Each rear corner of a field robot stands on a swivelling caster. The leg between caster and frame is to be designed, 60 a year. Heights count from the top of the caster's fork, which is 372 mm above the soil.

- A round bearing housing, 35.7 mm in diameter, slides up inside the leg as far as 145 mm. Its 44 mm collar supports the leg's end at 19 mm.
- Two M6 screws hold the housing at 78 mm, one from the front and one from the rear.
- The frame's underside is at 728 mm.
- Bracket plates on the front and rear faces, 40 mm apart, are clamped by M8 bolts at 388, 668 and 708 mm.
- Worst load: 400 N upward, 150 mm behind the leg's axis, with 120 N of rearward drag at the soil.
- Outdoors, in mud.

The housing needs a clear inside of about 36 mm and the plates stand 40 mm apart. Stock 40 x 40 x 2 mm box tube fits both, and it needs no machining inside. In 6061 it is light and takes powder coating.

Bending is worst at the lowest bracket bolt, 760 mm above the soil: 400 x 0.15 + 120 x 0.76 = 151 N m. Less the bolt holes, the section modulus is about 2,700 mm³, so the stress is near 56 MPa. That leaves a good margin in unwelded tube.

The leg is cut to 709 mm, from the collar to the frame. At each M8 bolt the front wall is opened to 12.2 mm for a spacer sleeve; without it, the thin walls would be squeezed together. Plain 6.6 mm holes at 78 mm let the two housing screws through.

CAD program (build123d, mm):

```python
"""Rear leg. Its origin is level with the top of the fork."""

from build123d import *

Y = Vector(0, 1, 0)
Z = Vector(0, 0, 1)
DOWN = (Align.CENTER, Align.CENTER, Align.MAX)
CLEAR = {3: 3.4, 4: 4.5, 5: 5.5, 6: 6.6, 8: 9, 10: 11}  # clearance holes for metric screws, by thread size
SLEEVE_HOLE = 12.2  # for the 12 mm sleeves that keep M8 through bolts from crushing a tube
DECK = 1140  # top of the frame above the soil
BEAM = 40
BEAM_WALL = 2
HEAVY_R = 4
UNDER = DECK - BEAM
REAR_LEG = 40
REAR_BOLT_ZS = (760, 1040, 1080)
FORK_TOP = 372
SWIVEL_COLLAR = 19
SWIVEL_SCREW = 78


def at(origin, z=Z, x=None):
    return Location(Plane(origin, x_dir=x, z_dir=z))


def box_section(w, h, wall, r, plane):
    with BuildSketch(plane) as sketch:
        RectangleRounded(w, h, r)
        RectangleRounded(w - 2 * wall, h - 2 * wall, r - wall, mode=Mode.SUBTRACT)
    return sketch.sketch


def drill(d, depth, *places):
    """Holes into the faces that the places look out of."""
    with Locations(*places):
        Cylinder(d / 2, depth, align=DOWN, mode=Mode.SUBTRACT)


def sleeved_holes(width, wall, *places):
    """M8 through a tube along Y, at x and z; the front wall is opened up for the sleeve."""
    mouths = [at((x, -width / 2, z), -Y) for x, z in places]
    drill(CLEAR[8], width, *mouths)
    drill(SLEEVE_HOLE, wall, *mouths)


with BuildPart() as leg:
    extrude(box_section(REAR_LEG, REAR_LEG, BEAM_WALL, HEAVY_R, Plane.XY.offset(SWIVEL_COLLAR)), amount=UNDER - FORK_TOP - SWIVEL_COLLAR)
    sleeved_holes(REAR_LEG, BEAM_WALL, *[(0, z - FORK_TOP) for z in REAR_BOLT_ZS])
    drill(CLEAR[6], REAR_LEG, at((0, REAR_LEG / 2, SWIVEL_SCREW), Y))

result = leg.part
```
